Beside a mill-drill's head, one housing holds two 10 mm lamps, a speed control with a 10 mm neck, a palm-operated stop switch for a 22.3 mm hole that reaches 34 mm inward, an M20 conduit gland and a 3 mm lead. It closes over a back plate with a bottom and a rear flange: measured up from the bottom flange, forward from the rear flange and out from the plate's mounting face, M3 nuts sit in the bottom flange 29 and 74 mm forward and in the rear flange 18 and 98 mm up, all 9 mm out. The plate ends 86 mm forward, another box rests 119.5 mm up and takes wires 9 mm forward and 28.5 mm out; swarf, oil and an earth connection are to be reckoned with, for 3,000 a year.

I fold it from 1 mm DC01 sheet as a pan that opens toward the head. The laser cuts every hole in the flat, so folding, tumbling, powder-coating and sealing the corners finish it, and a press tool is not needed at this number. The earth stud's 4 mm hole and the steel round it are masked from the powder, so that the stud seats and earths on bare metal.

The pan is 89 mm from front to rear and 120.5 mm high, which covers the back plate and meets the box above. It is 62.8 mm deep: the stop switch takes 34 mm, and about 27 mm remains behind it for terminals and bending wires.

The stop switch has the outer side to itself, where a palm finds it. Lamps and speed control share the front, and conduit, lead and earth stud the rear, away from the hands. Wires for the box above pass through a 10 mm hole in the top. Four screws reach the flanges from below and behind, so the faces the user sees stay plain. The walls close at the corners to 0.2 mm, but where the folds meet at the outer side's four corners, the sheet leaves a relief about 2 mm wide, which would let swarf and oil in to the terminals. I have all four filled from inside with oil-resistant, neutral-curing silicone after coating, before the box is fitted. It is wiped flush outside, so that the box above still rests flat.

The part in OpenSCAD (millimetres):

```openscad
// Control box. A pan that opens toward the head; z = 0 is its left side.
// The holes are placed in the machine's frame: x to the right, y to the rear, z up,
// from the spindle's axis at the underside of the head. There the back plate's bottom flange
// lies at z = 2, its rear flange at y = 59 and its mounting face at x = -48.5.

$fn = 96;
eps = 0.01;

CLEAR_3 = 3.4;
BOX_HALF = 43.5;
GLAND_HOLE = 20.3;
SHEET = 1;
CONTROL_W = 63;
CONTROL_H = 120.5;
CONTROL_FRONT = -29;
CONTROL_REAR = 60;
CONTROL_Z = 1;
CONTROL_GAP = 5;
CONTROL_RIGHT = -BOX_HALF - CONTROL_GAP;
CONTROL_X = CONTROL_RIGHT - CONTROL_W / 2;
CONTROL_LEFT = CONTROL_RIGHT - CONTROL_W;
CONTROL_TOP = CONTROL_Z + CONTROL_H;
SWITCH_BOX_Y = 40;

// Rotations that lay a cylinder along an axis of the machine.
ALONG_X = [0, 90, 0];
ALONG_Y = [90, 0, 0];
ALONG_Z = [0, 0, 0];

// Each place is a point on the outside of the box, in the machine's frame, and the axis of its hole.
CONTROL_BOX_SCREWS = [
    for (y = [-15, 30]) [[CONTROL_RIGHT - 9, y, CONTROL_Z], ALONG_Z],
    for (z = [20, 100]) [[CONTROL_RIGHT - 9, CONTROL_REAR, z], ALONG_Y]
];
AMBER_LAMP = [[CONTROL_X, CONTROL_FRONT, 98], ALONG_Y];
GREEN_LAMP = [[CONTROL_X, CONTROL_FRONT, 67.5], ALONG_Y];
SPEED_KNOB = [[CONTROL_X, CONTROL_FRONT, 32], ALONG_Y];
STOP_BUTTON = [[CONTROL_LEFT, CONTROL_FRONT + 40, 61], ALONG_X];
CONTROL_GLAND = [[CONTROL_X - 3, CONTROL_REAR, 92], ALONG_Y];
GROMMET = [[CONTROL_X, CONTROL_REAR, 14], ALONG_Y];
CONTROL_EARTH = [[CONTROL_X - 16, CONTROL_REAR, 42], ALONG_Y];
WIRE_PASS = [[CONTROL_X + 3, SWITCH_BOX_Y + 10, CONTROL_TOP], ALONG_Z];

PANEL_HOLES = [[AMBER_LAMP, 10.2], [GREEN_LAMP, 10.2], [SPEED_KNOB, 10.2]];

holes = [
    each PANEL_HOLES,
    [STOP_BUTTON, 22.3],
    [CONTROL_GLAND, GLAND_HOLE],
    [WIRE_PASS, 10],
    [GROMMET, 8],
    [CONTROL_EARTH, 4],
    for (place = CONTROL_BOX_SCREWS) [place, CLEAR_3]
];

// A rectangle standing on y = 0 with its lower corners rounded.
module round_bottom(w, h, r) {
    hull() {
        for (side = [-1, 1])
            translate([side * (w / 2 - r), r]) circle(r);
        translate([-w / 2, r]) square([w, h - r]);
    }
}

// The section of a strip, t thick, folded up at both ends with inside radius t.
module band(w, h, t) {
    difference() {
        round_bottom(w, h, 2 * t);
        translate([0, t]) round_bottom(w - 2 * t, h, t);
    }
}

// A sheet with four walls folded up, radius t, relieved and closed at the corners.
// Silicone fills the four reliefs after coating.
module pan(length, width, depth, t) {
    x = length / 2;
    y = width / 2;
    fold = 4 * t;       // the folds run up into the walls
    wall_z = 3 * t;
    end_x = x - t - 0.2;

    rotate([90, 0, 0])
        linear_extrude(width - 4 * t, center = true) band(length, fold, t);
    rotate([90, 0, 90])
        linear_extrude(length - 4 * t, center = true) band(width, fold, t);

    for (side = [0, 1]) {
        mirror([side, 0, 0])
            translate([x - t, -y, wall_z]) cube([t, width, depth - wall_z]);
        mirror([0, side, 0])
            translate([-end_x, y - t, wall_z]) cube([2 * end_x, t, depth - wall_z]);
    }
}

// Brings the machine's frame to the pan's: its left side down, its rear toward +x.
module from_machine() {
    rotate([-90, -90, 0])
        translate([-CONTROL_LEFT,
                   -(CONTROL_FRONT + CONTROL_REAR) / 2,
                   -(CONTROL_Z + CONTROL_H / 2)])
            children();
}

module bore(d, place) {
    translate(place[0]) rotate(place[1])
        cylinder(d = d, h = 2 * (SHEET + eps), center = true);
}

difference() {
    pan(CONTROL_REAR - CONTROL_FRONT, CONTROL_H, CONTROL_W - 0.2, SHEET);
    from_machine()
        for (hole = holes) bore(hole[1], hole[0]);
}
```
